This hollow link joins two motor drums in a robot's wrist. The joint centres A and B are 74 mm apart; their axes meet at 55 degrees, 41.7 mm from each.

- At A, it is driven by a 58 mm flange lying 11 to 19 mm from A. Nearer than that, a 58 mm housing turns relative to the link and must not rub.
- At B, it holds a 58 mm housing that reaches 20 mm in; a flange and screw heads, within 57 mm, reach 25. Behind it, electronics 46 mm across reach 43 mm from B, feet and screw heads within 40 mm reach 49, and a 16 mm core reaches 58.
- Each drum has six M3 threads, 60 degrees apart, 15 mm from its joint centre.
- A cover ring at each joint takes a 63 mm link end under its rim, no closer than 5 mm to the centre.
- Loads: 7 N m bending, 10 N m peak twist, without lash.
- Every gram loads the shoulder. Twenty a year.

Strength is not the problem. A 63 mm tube with a 2.4 mm wall has a section modulus of 6,670 mm³, so 7 N m makes 1.05 MPa, or about 1.5 MPa between the screw holes. PA12 bears that easily and is light. Powder printing makes the bent, hollow shape in one piece without a core or mould.

The tube runs straight for the first 18 mm from each centre, to seat the drums, and then bends at a radius of about 45 mm. Its bore stays 58.2 mm round the bend, to leave room for the electronics. At A the mouth is opened to 58.8 mm as far as 10.8 mm from the centre, so the turning housing runs 0.4 mm clear.

Nylon creeps under a screw head, and lash would follow. The twelve holes are therefore 8.8 mm wide, to take bonded metal seats of 8.5 mm that stand on the drum and carry the screws' clamping force.

CAD program (CadQuery, mm):

```python
"""Wrist shell."""

import math
import cadquery as cq

WRIST_CHORD, WRIST_ANGLE, WRIST_STRAIGHT = 74, 55, 18
WRIST_LEG = WRIST_CHORD / 2 / math.cos(math.radians(WRIST_ANGLE / 2))
PRINT_PLAY = 0.3
SHELL_PLAY = 0.2
SHELL_GAP = 0.5
SHELL_SCREWS = 6
SHELL_SCREW_SUNK = 0.2
SHELL_LIP, SCREW_SEAT_D = 5, 8.5  # a small joint's shells reach under its ring; the aluminium seats of the screws in nylon
SEAT_RELIEF = 0.6

SMALL_OD, SMALL_SHELL = 58, 63
SMALL_RING_WIDTH, SMALL_MIDDLE = 20, -7
SMALL_SCREW_H = 15  # radial screws, from the ring's middle
SMALL_BOTTOM = -17.5
SMALL_EDGE = SMALL_RING_WIDTH / 2 - SHELL_LIP
SMALL_RELIEF = SMALL_MIDDLE - SMALL_BOTTOM + 0.3

TURNED_OVER = cq.Location((0, 0, 0), (1, 0, 0), 180)
WRIST_END = (
    cq.Location((0, 0, WRIST_LEG))
    * cq.Location((0, 0, 0), (0, 1, 0), WRIST_ANGLE)
    * cq.Location((0, 0, WRIST_LEG))
)


def straight_end(start, relief=0):
    """The straight tube that takes a drum, with its lead-in; relief: how far it runs clear of the housing before it grips the flange."""
    r = (SMALL_OD + SHELL_PLAY) / 2
    mouth = r + SEAT_RELIEF / 2 if relief else r
    step = [(r, relief), (mouth, relief)] if relief else []
    return (
        cq.Workplane("XZ")
        .polyline([
            (mouth + 0.5, start),
            (SMALL_SHELL / 2, start),
            (SMALL_SHELL / 2, WRIST_STRAIGHT),
            (r, WRIST_STRAIGHT),
            *step,
            (mouth, start + 0.5),
        ])
        .close()
        .revolve(360, (0, 0, 0), (0, 1, 0))
    )


def screw_seat_holes(end, clear=1):
    """The row of radial holes for the screws' seats, cut from outside the shell."""
    hole = cq.Solid.makeCylinder(
        (SCREW_SEAT_D + PRINT_PLAY) / 2, clear + 5.5, cq.Vector(clear, 0, 0), cq.Vector(-1, 0, 0)
    )
    return (
        cq.Workplane(cq.Plane(end * cq.Location((0, 0, SMALL_SCREW_H))))
        .polarArray(SMALL_SHELL / 2 - SHELL_SCREW_SUNK, 0, 360, SHELL_SCREWS)
        .eachpoint(lambda place: hole.moved(place), useLocalCoordinates=True)
    )


bend = (WRIST_LEG - WRIST_STRAIGHT) / math.tan(math.radians(WRIST_ANGLE / 2))
shell = (
    cq.Workplane("XY", origin=(0, 0, WRIST_STRAIGHT))
    .circle(SMALL_SHELL / 2)
    .circle((SMALL_OD + SHELL_PLAY) / 2)
    .revolve(WRIST_ANGLE, (bend, 0, 0), (bend, 1, 0))
)

ends = (
    (cq.Location(), SMALL_EDGE + SHELL_GAP, SMALL_RELIEF),
    (WRIST_END * TURNED_OVER, SMALL_EDGE, 0),
)
for end, start, relief in ends:
    shell = shell.union(cq.Workplane(obj=straight_end(start, relief).val().moved(end)))
for end, _, _ in ends:
    shell = shell.cut(screw_seat_holes(end))

result = shell
```
